- Supports one end of a barrel-shaped instrument inside its box, and keeps it from rolling sideways.
- Datum: box floor, midway between front and back walls, which stand 80 mm apart.
- The barrel is 50 mm in diameter, with its axis level and 32.5 mm above the floor. It starts 4.5 mm from the end wall against which this part stands.
- A 2 mm layer of felt goes between barrel and part.
- A pad on the end wall, 4 mm thick, starts 20 mm above the floor and rests on this part.
- The barrel must lift straight up. Fingers need it free from 25 mm inward of the end wall.
- Load: 18 N downward, from half the instrument's weight and a pad pressing from above.
- The walls are mahogany and move a little with the seasons.
- Two per box, 600 a year.

A block of mahogany 79 mm long, 20 mm high and 20 mm thick does the job, routed from 20 mm board, as the box's own offcuts are 10 mm thick at most. The length leaves 0.5 mm at each side, so it drops in between walls that move.

The seat's radius is 27 mm: the barrel's 25 mm plus the felt. Centred 32.5 mm above the floor, it leaves 5.5 mm of wood at the lowest point. The top of the block lies 12.5 mm below the barrel's axis, so the seat wraps round about 125 degrees. That steadies the barrel sideways and still lets it rise freely.

The barrel bears on 15.5 mm of the thickness, and the inner 5 mm up to the finger space stays open. Under 18 N the pressure is negligible, and a radius this large suits any cutter.

The part in FreeCAD (millimetres):

```python
"""Saddle, lying down: y runs up from the box floor, and the face on z = 0 stands against the end wall."""

import FreeCAD as App
import Part
from FreeCAD import Vector

DEPTH = 100
HEIGHT = 112
PANEL = 6
WALL = 10
SPIGOT = 1.5
ROOM_W = DEPTH - 2 * WALL
FLOOR = PANEL + SPIGOT
BARREL_D = 50
INSTRUMENT_H = 82
FELT_T = 2
FIT_PLAY = 0.5
PAD_T, PAD_SQUEEZE = 8, 2.5  # foam pad in the lid, and its squeeze when shut: it presses the instrument down with 20 N, half on each saddle
SADDLE_L, SADDLE_H, SADDLE_T = ROOM_W - 2 * FIT_PLAY, 20, 20
SEAT_R = BARREL_D / 2 + FELT_T
SEAT_Y = HEIGHT - 2 * FLOOR - PAD_T - FELT_T + PAD_SQUEEZE - INSTRUMENT_H + BARREL_D / 2

block = Part.makeBox(SADDLE_L, SADDLE_H, SADDLE_T, Vector(-SADDLE_L / 2, 0, -SADDLE_T))
seat = Part.makeCylinder(SEAT_R, SADDLE_T, Vector(0, SEAT_Y, -SADDLE_T))
saddle = block.cut(seat)

result = saddle
Part.show(result)
```
